In our ultrasonic motor the rotor is pulled against the front of the stator's bore. Something must take the spring's push at the rear, centre that end of the rotor, and be driven round there too. That is this part.

Zero is the stator's rear face, positive into the bore, in mm. The bore is 1.4 in diameter with a 45 degree chamfer of 0.05. The rotor's stem, 0.60 in diameter, runs through the middle, and its thicker barrel begins at 0.55. The spring is 0.9 outside and 0.7 inside, and pushes forward with 0.16 N; its front end must lie at −0.25 for the right load.

The part has to move forward along the stem as the faces wear. It runs dry with the rotor, at up to 4,500 rpm. Ten a year.

A cone centres itself in a round mouth, so the working face is a 90 degree cone from 1.7 down to 1.3 mm, the same slope as the chamfer. It rests there under the spring alone.

The bore is 0.65 mm on the 0.60 stem. That play lets the piece slide forward as the faces wear, and find its own seat without forcing the stem. There is no key. The spring's friction carries its torque to the rotor, which I put at about 12 µNm until it is measured.

In front of the cone a nose tapers to 1.1 mm and guides the piece into the bore. It ends at 0.35, which leaves 0.2 mm to the barrel for wear. Behind the cone, a land of 0.15 mm puts the spring's seat at −0.25.

I turn it from stainless 303, cone and bore in one holding, and grind the parted face flat for the spring.

CAD program (CadQuery, mm):

```python
"""Contact piece."""

import cadquery as cq

CONE_D, CONE_TIP_D, CONE_LAND = 1.7, 1.3, 0.15  # the 90 degree cones of rotor and contact piece
CONTACT_BORE = 0.65
CONTACT_NOSE_D, CONTACT_NOSE = 1.1, 0.25
CONE_HEIGHT = (CONE_D - CONE_TIP_D) / 2


def contact_outline():
    """(r, z) from the nose to the spring's seat, which is z = 0."""
    cone_tip = CONE_LAND + CONE_HEIGHT
    return [(CONTACT_NOSE_D / 2, cone_tip + CONTACT_NOSE), (CONE_TIP_D / 2, cone_tip), (CONE_D / 2, CONE_LAND), (CONE_D / 2, 0)]


outline = contact_outline()
bore_r = CONTACT_BORE / 2

result = (
    cq.Workplane("XZ")
    .polyline([(bore_r, outline[0][1]), *outline, (bore_r, 0)])
    .close()
    .revolve(360, (0, 0, 0), (0, 1, 0))
)
```
